Design the plug end of a 16 A, 230 V adapter. Datum: the inner face of the floor that carries the pins; plus is toward the adapter's body.
- Coupler (IEC 60309-2): shroud 43.5 mm outside, 37.9 inside, from -3 to -40; key 6 x 3 mm at the bottom of its mouth.
- Pins on a 17.5 mm circle: live at 30 and 150 degrees, earth at 270. Knurls 6 and 8 mm; tails 8 and 10 mm across, 8 mm high. Clamp screws point right, left and down.
- A cover over the tails, at 9.1 mm, held by one central 2.9 mm screw.
- Body: bore radius 24.3 mm, end face at -1. Ledges of radius 23, from -1 to 1.3, lie under slots at 93, 220 and 326 degrees that reach 5.2 and are 16 mm wide. Windows, 6.2 mm wide, lie 32.5 degrees before each. A rib of radius 23, from 114 to 166 degrees and from -1 to 5.2, leaves room for a lug without a catch before the slot at 220, so that the plug end enters only one way round.
- A 38 x 2 mm O-ring, pressed by a skirt ending at 0.6.

It turns 41 degrees to lock, must release with tools, and holds 150 N. 100,000 yearly.

Shroud, floor and lock are one moulding, so the pull passes through no extra joint. PA6 V0 is flame-retardant and lets the catches bend.

The floor is 3 mm thick and its holes grip the knurls. Towers, 9 mm high, hold the tails square and are open toward the clamp screws. A boss between them takes the cover's screw.

Three lugs of radius 24.1 mm slide over the ledges, with a ramp under each nose that draws the seal tight. Each bears on about 10 mm², so 150 N gives 5 MPa. Arms 1.4 mm thick spring from two of the lugs and reach 1.2 mm past the bore, into the windows. Over some 10 mm of length that is 1.5 x 1.4 x 1.2 / 10² = 2.5 percent strain, so they shouldn't be fitted bone dry.

The O-ring sits in a groove at -1, squeezed to 1.6 mm. Behind the 7.5 mm band at its mouth the shroud is 1.6 to 1.9 mm thick, and the key is cored, which keeps the walls even.

The part in CadQuery (millimetres):

```python
"""Plug front. The brief's datum, the inner face of the floor, is at z = -64.5 here; +z points toward the adapter's body."""

from math import cos, radians, sin
import cadquery as cq

DRAFT = 0.6
TAPPING_PILOT = 2.3
RING_R = 26
BODY_END = -65.5
SLOTS = (93, 220, 326)
SLOT_Z = (-63.2, -59.3)
WINDOW_LAG = 32.5
RING_IN = 24.3
RIM_R = 22.7
RIM_IN = 21.1
LOCK_TAIL, LOCK_NOSE, LOCK_PLAY = -11, 19.3, 0.2  # ends of a lug, in degrees from the middle of its slot
CATCHES, CATCH_TIP, CATCH_T, CATCH_BARB, BARB_ARC = SLOTS[::2], -WINDOW_LAG - 6, 1.4, 1.2, 6
SEAL_BORE = 38
SHROUD_D, SHROUD_IN, SHROUD_L, KEY_W, KEY_H = 43.5, 37.9, 37, 6, 3
NECK_D, BAND_L, PLUG_FLANGE_R, PLUG_FLOOR = 41.6, 7.5, 25.7, -67.5
MOUTH = PLUG_FLOOR - SHROUD_L
PIN_CIRCLE = 17.5
PIN_SEAT = -64.5
TAIL_L = 8
TOWER_H = 9
LIVE, EARTH = dict(d=5, length=36, knurl=6, tail=8), dict(d=7, length=37, knurl=8, tail=10)
PINS = [(LIVE, 150, 180), (LIVE, 30, 0), (EARTH, 270, 270)]  # kind, angle on the circle, way its screw points


def polar(r, angle):
    return r * cos(radians(angle)), r * sin(radians(angle))


def turned(*profile, start=0, arc=360):
    """A profile of (r, z) revolved about z."""
    part = cq.Workplane("XZ").polyline(list(profile)).close().revolve(arc, (0, 0, 0), (0, 1, 0))
    return part.rotate((0, 0, 0), (0, 0, 1), start)


def ring(r0, r1, z0, z1, start=0, arc=360):
    return turned((r0, z0), (r1, z0), (r1, z1), (r0, z1), start=start, arc=arc)


def pin_place(angle, way):
    return cq.Plane(origin=(*polar(PIN_CIRCLE / 2, angle), PIN_SEAT), xDir=(*polar(1, way), 0), normal=(0, 0, 1))


top, lug_r = SLOT_Z[1] - 0.3, RING_IN - 0.2

# Shroud with its band, floor, flange, seal groove and rim
outline = [
    (0, PLUG_FLOOR), (SHROUD_IN / 2, PLUG_FLOOR), (SHROUD_IN / 2 + 0.35, MOUTH), (SHROUD_D / 2, MOUTH), (SHROUD_D / 2, MOUTH + BAND_L),
    (NECK_D / 2, MOUTH + BAND_L + 0.3), (NECK_D / 2, PLUG_FLOOR), (PLUG_FLANGE_R, PLUG_FLOOR + 0.2), (PLUG_FLANGE_R, BODY_END - LOCK_PLAY),
    (RIM_R, BODY_END - LOCK_PLAY), (RIM_R, SLOT_Z[0]), (RIM_R - 0.05, top), (RIM_IN + 0.07, top), (RIM_IN, BODY_END),
    (SEAL_BORE / 2 - 0.3, BODY_END), (SEAL_BORE / 2 - 0.3, PIN_SEAT), (0, PIN_SEAT), (0, PLUG_FLOOR),
]
section = cq.Sketch().polygon(outline).vertices("<Y").chamfer(0.4).reset()
plug = cq.Workplane("XZ").placeSketch(section).revolve(360, (0, 0, 0), (0, 1, 0))

# key, cored from the mouth
key = (
    cq.Workplane("XY", origin=(0, -SHROUD_D / 2 - KEY_H, MOUTH))
    .box(KEY_W, KEY_H + 1.5, BAND_L, centered=(True, False, False))
    .edges("|Z")
    .fillet(0.8)
)
core = (
    cq.Workplane("XY", origin=(0, -SHROUD_D / 2 - KEY_H + 1.5, MOUTH))
    .rect(KEY_W - 3, KEY_H - 0.8, centered=(True, False))
    .extrude(BAND_L - 1.5, taper=DRAFT)
)
plug = plug.union(key).cut(core)

# Twist-lock lugs; a ramp under each nose draws the seal tight
for angle in SLOTS:
    lug = turned((RIM_R - 0.5, SLOT_Z[0]), (lug_r, SLOT_Z[0]), (lug_r - 0.1, top), (RIM_R - 0.5, top), start=angle + LOCK_TAIL, arc=LOCK_NOSE - LOCK_TAIL)
    ramp = (
        cq.Workplane("XY")
        .box(4, 6, 1)
        .rotate((0, 0, 0), (1, 0, 0), 15)
        .translate((RIM_R, 0, SLOT_Z[0]))
        .rotate((0, 0, 0), (0, 0, 1), angle + LOCK_NOSE)
    )
    plug = plug.union(lug.cut(ramp))

# Two catches spring from the tails of lugs and butt against the sides of their windows; both must be pressed in to undo the lock
arm = LOCK_TAIL - CATCH_TIP
for angle in CATCHES:
    tip = angle + CATCH_TIP
    plug = (
        plug.cut(ring(RIM_IN - 0.5, RIM_R + 0.1, PIN_SEAT, top, tip - 2, arm + 2))
        .union(turned((lug_r - CATCH_T, SLOT_Z[0]), (lug_r, SLOT_Z[0]), (lug_r - 0.1, top), (lug_r - CATCH_T + 0.05, top), start=tip, arc=arm))
        .union(turned((lug_r - 0.5, SLOT_Z[0]), (RING_IN + CATCH_BARB, SLOT_Z[0]), (RING_IN + CATCH_BARB, top - 1.6), (lug_r - 0.1, top), (lug_r - 0.5, top), start=tip, arc=BARB_ARC))
    )

# Terminal towers, round the boss of the pin cover's screw, grip the tails and keep the pins square; they and the rim are open toward the screws
boss = turned((0, 0), (3.6, 0), (3.5, TOWER_H), (TAPPING_PILOT / 2 + 0.04, TOWER_H), (TAPPING_PILOT / 2 - 0.04, 0.5), (0, 0.5))
plug = plug.union(boss.translate((0, 0, PIN_SEAT)))
for pin, angle, way in PINS:
    r = pin["tail"] / 2 - 0.04
    place = pin_place(angle, way)
    tower = turned((r, 0), (r + 1.6, 0), (r + 1.45, TOWER_H), (r + 0.15, TOWER_H), (r, TAIL_L - 1)).translate(place.origin)
    hole = cq.Workplane(place).circle(pin["knurl"] / 2 - 0.04).extrude(-4)
    opening = cq.Workplane(place).center(RING_R / 2, 0).rect(RING_R, 6.2).extrude(TOWER_H, taper=-DRAFT)
    plug = plug.union(tower).cut(hole).cut(opening)

result = plug
```
